A lamp's steel shade has to screw on and off its socket by hand, and this part makes the link, 4,000 a year, at up to roughly 90 °C. The socket's mouth has a 31.75 mm thread of 1 mm pitch, 7 mm long, rising from a bead 34.4 mm across that serves as the seat and datum. The shade's neck is 0.61 mm steel with a 34.8 mm hole and a flat 44 mm across around it; the shade weighs about 150 g, must not rattle or turn on this part, and should sit close to the bead, with nothing standing past the end of the socket's thread.

The sheet is too thin to hold a thread, so a ring carries it and is fixed in the neck for good. Brass C260 is ductile enough to be rolled over cold, and runs smoothly on the socket's thread.

A 38 mm flange lies inside the shade, and a 34.4 mm spigot passes through the 34.8 mm hole. The spigot's end is rolled outward into a lip 0.8 mm thick and 37 mm across, which grips the sheet against the flange. The bore is opened to 32.4 mm there, so the rolling does not crush any thread and the spigot is only 1 mm thick where it must bend.

The flange carries 5.5 mm of thread, five and a half turns. Lip, sheet and flange add up to 6.9 mm, just within the socket's 7 mm, and the lip seats on the bead. The ring is turned before the lip is rolled.

The model, in CadQuery:

```python
"""Shade ring.

z = 0 is the flange's face on the sheet, and +z points to the shade's mouth.
The lip's end, which seats on the socket's bead, is at z = -1.41.
"""

import cadquery as cq

UNO = 31.75
SHADE_T = 0.61
RING_D, RING_H, RING_SPIGOT, RING_BORE, RING_LIP_D, RING_LIP = 38, 5.5, 34.4, 32.4, 37, 0.8

# Its lip is rolled over the shade's neck
top = -SHADE_T - RING_LIP

result = (
    cq.Workplane("XZ")
    .polyline([
        (UNO / 2, 0),
        (RING_BORE / 2, 0),
        (RING_BORE / 2, top),
        (RING_LIP_D / 2, top),
        (RING_LIP_D / 2, -SHADE_T),
        (RING_SPIGOT / 2, -SHADE_T),
        (RING_SPIGOT / 2, 0),
        (RING_D / 2, 0),
        (RING_D / 2, RING_H),
        (UNO / 2, RING_H),
    ])
    .close()
    .revolve(360, (0, 0, 0), (0, 1, 0))
)
```
